Eight pistons in a pipette head must move as one. This bar joins them to their drive shaft, and any play or sag in it becomes a volume error.

Heights are from the underside of the piston heads. The pistons are 5.06 mm in diameter at 9 mm pitch, with heads 7 mm across and 1.4 mm high. They go in sideways, from the front. Two spring clips, 0.1 mm thick, lie over four heads each and need 1 mm above them. They press each head down with about 3 N, and locate by 1.5 mm eyes at 9 and 27 mm either side of the middle. The shaft is ground to 3.94 mm. It ends at 3.4 mm and has a 3.2 mm groove 2 to 3.2 mm above its end.

At the top of a full stroke the housing leaves 72.8 x 10.7 mm with rounded corners, from 20.3 mm below to 4.8 mm above. A central 9.8 mm opening continues to 9.6 mm. From there the bar travels 18 mm down, and 0.25 mm up when the volume is dialled past full. Each seal drags with 0.3 N. Steam at 121 °C, 20,000 a year.

A separate joint between bar and shaft would add play, so the bar is moulded round the shaft and the two make one rigid T. A hub 7.6 mm across and 5 mm high grips the shaft and fills its groove. PPS with 40% glass is stiff and keeps its shape in steam, which matters because the clips press on it all the time.

The bar is 72.2 x 10.2 x 5 mm. Two chambers open to the front, each for four heads, and a wall between them ties floor to roof under the hub. They are 2.4 mm high at the pistons: 1.4 mm of head and 1 mm of clip. Floor and roof are 1.3 mm.

Slots in the floor are 5.22 mm wide and flare toward the front, so pistons slide in easily. The 0.08 mm round each piston lets it find its own cylinder. Four pips under the roof hold the clips' eyes, and small windows in the back wall let the mould form the pips' far sides. The corners are rounded to clear the housing's.

The part in CadQuery (millimetres):

```python
"""Piston bar. Moulded round the pushrod's end, so that the two are one rigid T.

Z = 0 is the bar's underside, 1.3 mm below the underside of the piston heads.
"""

from math import radians, tan
import cadquery as cq

DRAFT = 0.6
SHUT_OFF = 3  # draft of openings in which the mould's steel shuts on steel
piston_d = 5.06
channels, pitch = 8, 9
channel_x = [pitch * (k - (channels - 1) / 2) for k in range(channels)]
piston_z = 74.6
piston_len = 31.4
piston_head_d = 7
piston_head_h = 1.4
bar_len, bar_depth, bar_wall, bar_corner = 72.2, 10.2, 1.3, 0.5
clip_room = 1
clip_eye = 1.5
bar_z, bar_h = piston_z + piston_len - bar_wall, 2 * bar_wall + piston_head_h + clip_room
hub_d, hub_h, hub_grip = 7.6, 5, 5.3
guide_d = 3.97
pushrod_d, pushrod_z, pushrod_chamfer = guide_d - 0.03, bar_z + bar_h + hub_h - hub_grip, 0.3
circlip_z = 156.6
circlip_groove = 3.2
circlip_t = 0.6
pushrod_grooves = [(2, 3.2), (circlip_z - pushrod_z - 0.05, circlip_z - pushrod_z + circlip_t)]  # for the bar's hub and the circlip
rod_thread_len = 5
spindle_z = 198
rod_z = spindle_z - rod_thread_len


def lean(height):
    """What the draft adds to a diameter over this height."""
    return 2 * height * tan(radians(DRAFT))


def revolved(*corners):
    """Revolves an outline of (diameter, height) corners about Z."""
    outline = cq.Workplane("XZ").polyline([(d / 2, z) for d, z in corners]).close()
    return outline.revolve(360, (0, 0, 0), (0, 1, 0))


def bar_slot():
    r = piston_d / 2 + 0.08
    return (
        cq.Workplane("XY", origin=(0, 0, -2))
        .moveTo(r, 0)
        .threePointArc((0, r), (-r, 0))
        .lineTo(-r - 0.2, -bar_depth)
        .lineTo(r + 0.2, -bar_depth)
        .close()
        .extrude(bar_wall + 2.5)
    )


def bar_windows():
    """Openings in the back wall, through which the mould reaches behind the pips."""
    depth = bar_depth / 2 + 1
    flare = 2 * depth * tan(radians(SHUT_OFF))
    return (
        cq.Workplane("XZ", origin=(0, depth, bar_h - bar_wall - clip_room / 2 + 0.02))
        .rarray(2 * pitch, 1, 4, 1)
        .rect(clip_eye + 0.3 + flare, clip_room + flare)
        .extrude(depth, taper=SHUT_OFF)
    )


def make_pushrod():
    """A ground shaft, which is also the piston bar's guide."""
    rod = cq.Workplane("XY").circle(pushrod_d / 2).extrude(rod_z - pushrod_z)
    rod = rod.edges("%CIRCLE").chamfer(pushrod_chamfer)
    for low, high in pushrod_grooves:
        rod = rod.cut(revolved((circlip_groove, low), (guide_d, low), (guide_d, high), (circlip_groove, high)))
    return rod


pocket = True

slack = lean(bar_depth / 2) / 2
bar = (
    cq.Workplane("XZ", origin=(0, 0, bar_h / 2))
    .rect(bar_len, bar_h)
    .extrude(bar_depth / 2, both=True, taper=DRAFT)
    .edges("|Z")
    .edges("<Y or >Y")
    .fillet(bar_corner)  # clears the housing's round corners
)
bar = bar.union(
    revolved((0, bar_h - 0.5), (hub_d + 1.6, bar_h - 0.5), (hub_d + 1.6, bar_h), (hub_d, bar_h + 0.8), (hub_d, bar_h + hub_h), (0, bar_h + hub_h))
)
chambers = (  # a chamber for each four piston heads
    cq.Workplane("XZ", origin=(0, -bar_depth / 2, bar_h / 2))
    .rarray(4 * pitch, 1, 2, 1)
    .rect(3 * pitch + piston_head_d + 0.4, bar_h - 2 * bar_wall + 2 * slack)
    .extrude(bar_wall - bar_depth - 0.2, taper=DRAFT)
)
bar = bar.cut(chambers)
for x in channel_x:
    bar = bar.cut(bar_slot().translate((x, 0, 0)))
bar = bar.cut(bar_windows())

pip_top = bar_h - bar_wall + 0.1
pip = revolved((0, pip_top - 0.35), (clip_eye - 0.5, pip_top - 0.35), (clip_eye - 0.06, pip_top), (0, pip_top))
for k in range(4):  # pips for the spring clips
    bar = bar.union(pip.translate((2 * pitch * (k - 1.5), 0, 0)))
if pocket:
    bar = bar.cut(make_pushrod().translate((0, 0, pushrod_z - bar_z)))

result = bar
```
